Customers change the belt of our spindle unit themselves, and this cover closes the opening they work through. It must come off with hand tools and leave the belt's tension alone.

It lies on the flat rear face of the belt case. Measured from the spindle axis, the opening is 72 mm wide, with a 36 mm radius at the top, and runs straight down behind the motor plate. That plate lies on the same face. Its upper edge is 33.74 mm below the axis, and up to 1.5 mm higher or lower once the belt is set. No gap may stay open there.

The case has M4 threads 43 mm to each side, 10 mm below the axis. Keep clear of two screw heads, 10 across, at 50 mm to each side and 12 above, and of two standoffs, 12 across, at 33 to each side and 32.5 above.

The pulley turns 2 mm inside the case's face. A hand may lean on the cover with 50 N. Expect belt dust and some coolant. We need 200 a year.

The pulley stays 2 mm inside the case, so a flat sheet will do: 1.5 mm mild steel, laser cut, tumbled and powder coated. Taken as a strip 73 mm wide between screws 86 mm apart, it bends 50 x 86³ / (48 x 210,000 x 21.3) = 0.15 mm under a leaning hand, well short of the pulley.

The straight lower edge stands on the motor plate. Since that plate settles up to 1.5 mm either way, the screw holes are upright slots, 4.5 wide with 3 mm between end centres. The cover follows the plate and the joint stays shut.

Above the axis the outline is a half circle of 39 mm radius, which laps the opening by 3 mm. With the cover at its lowest, 1.5 mm of lap is left at the top. At its highest, the arc still passes the standoffs by 0.3 mm; a full-width rectangle would run into them. Below the axis the sheet widens to 98 mm to reach the two screws.

CAD program (build123d, mm):

```python
"""Belt cover."""

from build123d import *

CLEAR = {4: 4.5, 5: 5.5, 6: 6.6, 8: 9}
CENTRES = 77.24
CAVITY_W = 72
TIGHTEN = 1.5
PLATE_SQ = 87
BAR_R = 2
COVER_W, COVER_T, COVER_LAP, COVER_DROP = 98, 1.52, 3, CENTRES - PLATE_SQ / 2
COVER_SCREWS = [(x, -10) for x in (-43, 43)]

with BuildPart() as cover:
    with BuildSketch():
        Circle(CAVITY_W / 2 + COVER_LAP)
        split(bisect_by=Plane.ZX)
        RectangleRounded(COVER_W, COVER_DROP, BAR_R, align=(Align.CENTER, Align.MAX))
        with Locations(*COVER_SCREWS):
            SlotCenterToCenter(2 * TIGHTEN, CLEAR[4], rotation=90, mode=Mode.SUBTRACT)
    extrude(amount=COVER_T)

result = cover.part
```
